Below a lifting tool a suction frame turns on a 25 mm shaft, and this piece holds the shaft's two ball bearings, 25 x 47 x 12 mm. Taking the top of the 10 mm bridge plate as datum, it passes through a 58.4 mm hole in the plate, with four M6 threads on a 78 mm circle, and between two bars 60 mm apart that reach 50 mm down. A rotating hub begins 32 mm above, and the frame 113 mm below. With the tool on edge, a 50 kg part pulls sideways 320 mm below the datum and the 25 kg frame about 150 mm below. Sixty a year.

The sideways pull far below the plate is the hard case, so the bearings should stand well apart, with one of them below the plate. The housing reaches from 58 mm below the plate's top to 30 mm above it, which puts the bearings 76 mm apart.

The lower one then carries about 490 x (268 + 76) / 76 = 2.2 kN from the part and 0.6 from the frame.

The outside is 58 mm, 1 mm clear of the bars on each side, and leaves a 5.5 mm wall round the bearings. A 96 mm flange, 8 mm thick, lies on the plate for the four M6 screws.

It is turned from 6061 bar to keep the tool light. The seats are 0.026 mm under size for a press fit, and a shoulder behind each takes the weight, hanging or reversed.

The part in build123d (millimetres):

```python
"""Turn housing. The top of the bridge plate is z = 108 (BRIDGE_Z), and z points up."""

from collections import namedtuple
from build123d import *

CLEAR = {4: 4.5, 5: 5.5, 6: 6.6, 8: 9, 10: 11, 12: 13.5, 16: 17.5, 20: 22}
LEAD_IN = 0.5
Bearing = namedtuple("Bearing", "bore outside width")
BIG = 60
CROSS_Z = 78
BRIDGE_Z = CROSS_Z + BIG / 2
TURN_BEARING, TURN_PRESS = Bearing(25, 47, 12), 0.026  # in an N7 seat
TURN_HOUSING_D, TURN_LOW, TURN_HIGH, TURN_FLANGE_D, TURN_FLANGE_T, TURN_PCD = 58, 50, 138, 96, 8, 78


def ring(count, diameter, start=0):
    return list(PolarLocations(diameter / 2, count, start).local_locations)


def outline(points, plane=Plane.XY, radius=0):
    with BuildSketch(plane) as sketch:
        Polygon(*points, align=None)
        if radius:
            fillet(sketch.vertices(), radius)
    return sketch.sketch


def turned(points):
    """The half section of a round piece: (diameter, z) at each corner."""
    return outline([(d / 2, z) for d, z in points], Plane.XZ)


def holes(places, diameter):
    with Locations(*places):
        Hole(diameter / 2)


seat, width, top = TURN_BEARING.outside - TURN_PRESS, TURN_BEARING.width, BRIDGE_Z + TURN_FLANGE_T
with BuildPart() as piece:
    revolve(turned([(TURN_HOUSING_D - 2, TURN_LOW), (TURN_HOUSING_D, TURN_LOW + 1), (TURN_HOUSING_D, BRIDGE_Z), (TURN_FLANGE_D, BRIDGE_Z), (TURN_FLANGE_D, top), (TURN_HOUSING_D, top), (TURN_HOUSING_D, TURN_HIGH),
                    (seat + 1, TURN_HIGH), (seat, TURN_HIGH - LEAD_IN), (seat, TURN_HIGH - width), (seat - 5, TURN_HIGH - width),
                    (seat - 5, TURN_LOW + width), (seat, TURN_LOW + width), (seat, TURN_LOW + LEAD_IN), (seat + 1, TURN_LOW)]), Axis.Z)
    holes(ring(4, TURN_PCD, 45), CLEAR[6])

result = piece.part
```
